Two wafer cassettes are joined mouth to mouth before a batch is rolled from one to the other, and this pin lines them up. It stands on the outer face of a 2.5 mm flange, on the axis of a 3.6 mm through hole. It enters a hole of 5 x 5.5 mm in the facing flange, also 2.5 mm thick, and must be 4.5 mm in diameter there. Four pins engage at once, placed by hand, so it has to find its hole easily. The worst side load is one loaded cassette, 24 N. The pin stays on through 400 °C bakes and washing. 600 are needed each year.

The pin is turned from 4.5 mm 316L bar, so the working diameter is the bar's own. It stands 5 mm proud. The nose is rounded to 1.5 mm, which leaves 3.5 mm of straight length, more than the facing flange's thickness, so the full diameter does the locating.

Below it, a 3.5 mm spigot, 2.5 mm long, fills the hole through the flange and can be welded from behind. The shoulder sits on the flange face and sets the height and squareness. A 0.2 mm chamfer helps the spigot in.

Even with 24 N at the top of the straight part, the spigot sees only 24 × 3.5 / 4.2 = 20 MPa.

The model, in build123d:

```python
"""Transfer pin."""

from build123d import *

SHEET = 2.5
SPIGOT_PLAY, EDGE_BREAK = 0.1, 0.2  # the spigot's play in its hole, on the diameter, and its end chamfer
PIN_D, PIN_HEIGHT, PIN_NOSE_R, PIN_SEAT = 4.5, 5, 1.5, 3.6  # the four pins of two boats enter at once

with BuildPart() as pin:
    with BuildSketch():
        Circle((PIN_SEAT - SPIGOT_PLAY) / 2)
    extrude(amount=SHEET)
    with BuildSketch(Plane.XY.offset(SHEET)):
        Circle(PIN_D / 2)
    extrude(amount=PIN_HEIGHT)
    fillet(pin.edges().sort_by(Axis.Z)[-1], PIN_NOSE_R)
    chamfer(pin.edges().sort_by(Axis.Z)[0], EDGE_BREAK)

result = pin.part
```
